Background: a control cabinet stands on a robot's base and leans against its column. This part closes it below and towards the column.

Requirements, from the corner where deck and column face meet (x away from the column, z up, y from the middle):

- Side sheets stand 296 mm apart inside. The hood's inner faces are at x = 618 and z = 875.
- Deck threads: M5 at x = 70 and 550, y = ±90.
- Column threads: M8 at z = 105 and 785, y = ±90; an M6 earth screw at z = 285, y = -90.
- Cable grommets for 20 mm holes at (y, z) = (45, 251), (0, 205) and (-45, 155).
- Two M6 press-in earth studs for 6 mm holes at y = -90, z = 393 and 497.
- The filled cabinet weighs about 70 kg. Dust must stay out.
- 200 a year.

Floor and column wall are one sheet with a single bend, so the cabinet's lowest inner corner has no seam to seal. The sheet is 2 mm DC01, which bends to a 2 mm inside radius and welds cleanly to the sides and the hood. It is 296 mm wide, with a 618 mm floor and an 875 mm wall, and so meets its neighbours edge to face.

All holes are laser-cut in the flat blank. The nearest lies 70 mm from the bend, so bending doesn't pull it out of shape.

The deck's M5 screws get 6.6 mm holes. That 1.6 mm of play takes up the welding errors between deck and column. The M8 holes are 9 mm. The stud and grommet holes follow the bought parts.

The part in OpenSCAD (millimetres):

```openscad
/* Cabinet tray. The origin lies on the shop floor under the column's middle; the corner of deck and column face is at x = 100, z = 195. */

$fn = 96;

CLEARANCE_6 = 6.6;
CLEARANCE_8 = 9;
TUBE_H = 100;
BASE_UNDER = 90;
BASE_TOP = BASE_UNDER + TUBE_H;
DECK_T = 5;
DECK = BASE_TOP + DECK_T;
COLUMN_X = 200;
COLUMN_Y = 300;
AIR_Y = 45;
AIR_Z = 446;
HARNESS_Z = 400;
SENSOR_WAY = [-45, 350];
SHEET = 2;
BEND_R = 2;
BEND_OUT = BEND_R + SHEET;
CABINET_FRONT = COLUMN_X / 2;
CABINET_REAR = 720;
CABINET_W = COLUMN_Y;
CABINET_TOP = 1072;
WRAP_W = CABINET_W - 2 * SHEET;
FLOOR_BOLTS = [for (x = [170, 650], y = [-90, 90]) [x, y]];
WALL_BOLTS = [for (z = [300, 980], y = [-90, 90]) [y, z]];
GROMMET_HOLE = 20;
EARTH_AT = [-90, 640];
COLUMN_EARTH = [-90, 480];
EARTH_STUDS = 104;

GROMMET_WAYS = [[AIR_Y, AIR_Z], [0, HARNESS_Z], SENSOR_WAY];

function arc(centre, r, from, to, steps = $fn / 4) =
    [for (i = [0 : steps])
        let (a = from + (to - from) * i / steps)
        centre + r * [cos(a), sin(a)]];

// Floor and wall in the x-z plane, joined by the bend
module section() {
    rear = CABINET_REAR - SHEET;
    top = CABINET_TOP - SHEET;
    bend = [CABINET_FRONT + BEND_OUT, DECK + BEND_OUT];
    polygon(concat(
        [[rear, DECK]],
        arc(bend, BEND_OUT, 270, 180),
        [[CABINET_FRONT, top], [CABINET_FRONT + SHEET, top]],
        arc(bend, BEND_R, 180, 270),
        [[rear, DECK + SHEET]]
    ));
}

// Holes through the floor, at [x, y]
module floor_holes(d, points) {
    for (p = points)
        translate([p[0], p[1], DECK])
            cylinder(d = d, h = 2 * (SHEET + 1), center = true);
}

// Holes through the wall against the column, at [y, z]
module wall_holes(d, points) {
    for (p = points)
        translate([CABINET_FRONT, p[0], p[1]])
            rotate([0, 90, 0])
                cylinder(d = d, h = 2 * (SHEET + 1), center = true);
}

module tray() {
    difference() {
        rotate([90, 0, 0])
            linear_extrude(height = WRAP_W, center = true)
                section();

        floor_holes(CLEARANCE_6, FLOOR_BOLTS);
        wall_holes(CLEARANCE_8, WALL_BOLTS);
        wall_holes(GROMMET_HOLE, GROMMET_WAYS);
        wall_holes(6, [for (side = [-1, 1]) EARTH_AT + [0, side * EARTH_STUDS / 2]]);
        wall_holes(CLEARANCE_6, [COLUMN_EARTH]);
    }
}

tray();
```
